This piece joins a fork-truck pocket to the cast base of a 188 kg robot, which is lifted by two such pockets, one on either side. Measured outward from the robot's axis and up from the floor, the base has a drum of 178 mm radius and a flat ledge at height 96 mm that begins at a 3 mm high step at 185 mm and ends at 218 mm, with four M10 threads 36 mm apart in a row at 202 mm; the pocket is a steel box whose side stands at 243 mm and whose top, with an 8 mm corner radius, lies at 106 mm. Half the weight, 920 N, pushes up at 353 mm. Each robot is supplied with one, so 300 are needed a year.

Ledge and box top differ by 10 mm, so a flat 10 mm plate on the ledge ends flush with the top of the box and needs no bend. It is laser cut from S235, which welds readily, tumbled, and painted after welding.

The plate is 160 × 57 mm. Its inner edge lies at 186 mm, 1 mm clear of the step, and its outer edge meets the box, whose rounded corner leaves a natural groove for the weld. The load opens this joint from below, though, where the groove has its root: with a throat of about 5 mm over a length of 156 mm, that weld alone would bear 920 N × 110 mm / 650 mm³ = 156 MPa. A 5 mm fillet must therefore also run along the underside of the plate, against the side of the box. The two welds, about 8 mm apart, then take 13 kN each, which is 23 MPa in the fillet's throat.

The row of 11 mm holes is then the weakest line: 920 N × 151 mm on a net width of 116 mm gives 72 MPa, against a yield of 235. The plate levers on its inner edge, 16 mm behind the screws, so each M10 is pulled with 920 × 167 / 16 / 4 = 2.4 kN, which is little for its size.

The part in build123d (millimetres):

```python
"""Pocket neck. y is measured outward from the robot's axis; z = 0 is the ledge, 96 above the floor."""

import math
from functools import cache
from typing import NamedTuple
from build123d import *

LEAD_IN = 0.5
CLEAR = {3: 3.4, 4: 4.5, 5: 5.5, 6: 6.6, 8: 9, 10: 11, 12: 13.5}


class Seat(NamedTuple):
    """A stepped bore under a face. Steps: (diameter, depth), with True added for an H7 seat, which has a lead-in. Depth 0 only faces it."""
    face: Plane
    steps: list
    over: float = 7  # how far above the face the cut begins


class Flat(NamedTuple):
    """A milled face inside an outline of rounds."""
    face: Plane
    rounds: list
    over: float = 7


def turned(profile, plane=Plane.XY):
    """The solid that a closed profile of (radius, height) gives about the plane's normal."""
    points = [p for p, q in zip(profile, [*profile[1:], profile[0]]) if p != q]
    section = Face(Wire.make_polygon([plane.from_local_coords((r, 0, h)) for r, h in points]))
    return Solid.revolve(section, 360, Axis(plane.origin, plane.z_dir))


def tangents(rounds):
    """For each round (x, y, radius; negative for a hollow), the directions in which an outline meets and leaves it, anticlockwise."""
    leaves = []
    for (x0, y0, r0), (x1, y1, r1) in zip(rounds, [*rounds[1:], rounds[0]]):
        leaves.append(math.atan2(y1 - y0, x1 - x0) - math.acos((r0 - r1) / math.hypot(x1 - x0, y1 - y0)))
    return [(a, a + math.copysign((b - a) * math.copysign(1, r) % math.tau, r)) for a, b, (_, _, r) in zip([leaves[-1], *leaves], leaves, rounds)]


def outline(rounds, plane=Plane.XY, inset=0):
    """Arcs and their tangents, drawn round the rounds like a belt."""
    arcs = [[plane.from_local_coords((x + (r - inset) * math.cos(t), y + (r - inset) * math.sin(t))) for t in (a, (a + b) / 2, b)] for (x, y, r), (a, b) in zip(rounds, tangents(rounds))]
    return Wire([edge for arc, after in zip(arcs, [*arcs[1:], arcs[0]]) for edge in (Edge.make_three_point_arc(*arc), Edge.make_line(arc[2], after[0]))])


def block(x0, x1, y0, y1, r):
    return [(x0 + r, y0 + r, r), (x1 - r, y0 + r, r), (x1 - r, y1 - r, r), (x0 + r, y1 - r, r)]


def prism(rounds, plane, low, high, inset=0):
    return Solid.extrude(Face(outline(rounds, plane.offset(low), inset)), plane.z_dir * (high - low))


def cutters(*features):
    """What the tools take away for these features."""
    solids = []
    for f in features:
        if isinstance(f, Flat):
            solids.append(prism(f.rounds, f.face, 0, f.over))
        elif isinstance(f, Seat):
            profile, top = [(0, f.over)], f.over
            for d, depth, *fit in f.steps:
                profile += [(d / 2 + LEAD_IN, top), (d / 2, top - LEAD_IN)] if fit else [(d / 2, top)]
                profile.append((d / 2, top := -depth))
            solids.append(turned([*profile, (0, top)], f.face))
        else:
            mouth = [(f.sink[0] / 2, f.over), (f.sink[0] / 2, -f.sink[1]), (f.d / 2, -f.sink[1])] if f.sink else [(f.d / 2, f.over)]
            core, end = round(f.d - f.pitch, 1) / 2, f.depth + (0 if f.through else 3 * f.pitch)
            foot = [(core, -f.depth), (core, -end)] if end > f.depth else []
            hole = turned([(0, f.over), *mouth, (f.d / 2, -f.depth), *foot, (0, -end)])
            solids += [f.face.location * Pos(x, y) * hole for x, y in f.at]
    return solids


LEDGE_OUT = 218
FORK_SCREWS = [(x, 0) for x in (-54, -18, 18, 54)]


class Sheet(NamedTuple):
    """A flat, its bends (x, y of any point on the line, direction of the flange; all fold up 90 degrees) and the holes drilled after."""
    flat: Sketch
    thick: float
    bends: list = []
    drilled: list = []


K_FACTOR = 0.43


def bend_radius(thick):
    return 1.5 * thick


def allowance(thick):
    return math.pi / 2 * (bend_radius(thick) + K_FACTOR * thick)


def pierced(rounds, *holes, slots=()):
    """A flat inside an outline or a diameter, with holes (diameter, places) and M4 slots along x."""
    with BuildSketch() as flat:
        if isinstance(rounds, list):
            add(Face(outline(rounds)))
        else:
            Circle(rounds / 2)
        for d, places in holes:
            with Locations(*places):
                Circle(d / 2, mode=Mode.SUBTRACT)
        if slots:
            with Locations(*slots):
                SlotCenterToCenter(4, CLEAR[4], mode=Mode.SUBTRACT)
    return flat.sketch


POCKET_NEAR = 243
NECK_THICK = 10


@cache
def pocket_neck():
    places = [(x, LEDGE_OUT - 16) for x, _ in FORK_SCREWS]
    return Sheet(pierced(block(-80, 80, LEDGE_OUT - 32, POCKET_NEAR, 2), (CLEAR[10], places)), NECK_THICK)


sheet = pocket_neck()

t = sheet.thick
with BuildPart() as part:
    extrude(sheet.flat, amount=t, dir=(0, 0, 1))
    for x, y, heading in sheet.bends:
        way = Vector(1, 0).rotate(Axis.Z, heading)
        start, end = (Plane(Vector(x, y) + way * allowance(t) * k, z_dir=way) for k in (-0.5, 0.5))
        axis = Axis(start.origin + Vector(0, 0, t + bend_radius(t)), way.cross(Vector(0, 0, 1)))
        flange = part.part.split(end, Keep.TOP).translate(-way * allowance(t)).rotate(axis, 90)
        split(bisect_by=start, keep=Keep.BOTTOM)
        revolve(part.faces().filter_by(start).sort_by(Axis(start.origin, way))[-1], axis, 90)
        add(flange)
    for holes in sheet.drilled:
        add(cutters(holes), mode=Mode.SUBTRACT)

result = part.part
```
